A lithium pouch cell, 25 mm wide, 42 mm long and 8 mm thick, is slid lengthwise from the rear into the belly of a toy quadcopter, and falls out again when the craft is tipped. Above it, 4 mm from its top face, is a flat plastic tray 29 mm wide and 35 mm long, which the flight board above it holds down. Three openings run lengthwise through the tray: one of 6 × 20 mm in the middle, and one of 5 × 24 mm centred 10 mm to each side. Something must fill most of that gap so that the cell isn't thrown hard against the tray in a 1 m fall, while it still slides freely and may swell a little with age (100,000 craft a year).

The pad has to be springy, light and flat, so it is die cut from firm microcellular polyurethane foam sheet and stuck under the tray by an adhesive back, which grips on the 2.9 cm² that the tray's openings leave.

Its thickness settles the job: 3.2 mm in a 4 mm gap leaves 0.8 mm over the cell. That lets the cell slide out under its own weight and gives it room to swell, and in a fall it meets foam after a short travel. A pad that filled the gap would drag on the pouch at every battery change.

Ordinary soft foam doesn't soften a 1 m fall on the craft's back. The 15.5 g cell brings 0.0155 × 9.81 × 1 = 0.15 J; at about 5 kPa, 2.9 cm² of such foam squeezed by 1.9 mm takes 0.003 J and then lies flat. So the sheet is of a firm grade that averages about 150 kPa over that squeeze. It takes 0.08 J, about half the blow. The rest falls to the bending of tray and arms, and a 1 m drop on the back has to show that the pouch stays unmarked.

At 18 × 28 mm it covers the middle of the cell. The rear end tapers from 18 to 8 mm over 10 mm, and all corners are rounded to 3 mm, so that the incoming cell finds little edge to catch on. The end face still stands 3.2 mm square: a cell that lies on the floor of the bay passes 0.8 mm under the pad, but one pushed in nose up butts against it and can work it loose, so the battery goes in with the craft upright.

CAD program (CadQuery, mm):

```python
"""Foam pad."""

import cadquery as cq

PAD, PAD_CORNER = (18, 28, 3.2), 3  # a roof of firm microcellular polyurethane, 0.8 clear of the cell, which has room to swell and slides out when the craft is tipped


def pad_corners():
    """The pad tapers to the rear (-Y), where the cell comes in, to leave it less edge to catch on."""
    half_w, half_l = PAD[0] / 2, PAD[1] / 2
    return [(-4, -half_l), (4, -half_l), (half_w, 10 - half_l), (half_w, half_l), (-half_w, half_l), (-half_w, 10 - half_l)]


pad = (
    cq.Workplane("XY")
    .polyline(pad_corners())
    .close()
    .extrude(PAD[2])
    .edges("|Z")
    .fillet(PAD_CORNER)
)

result = pad
```
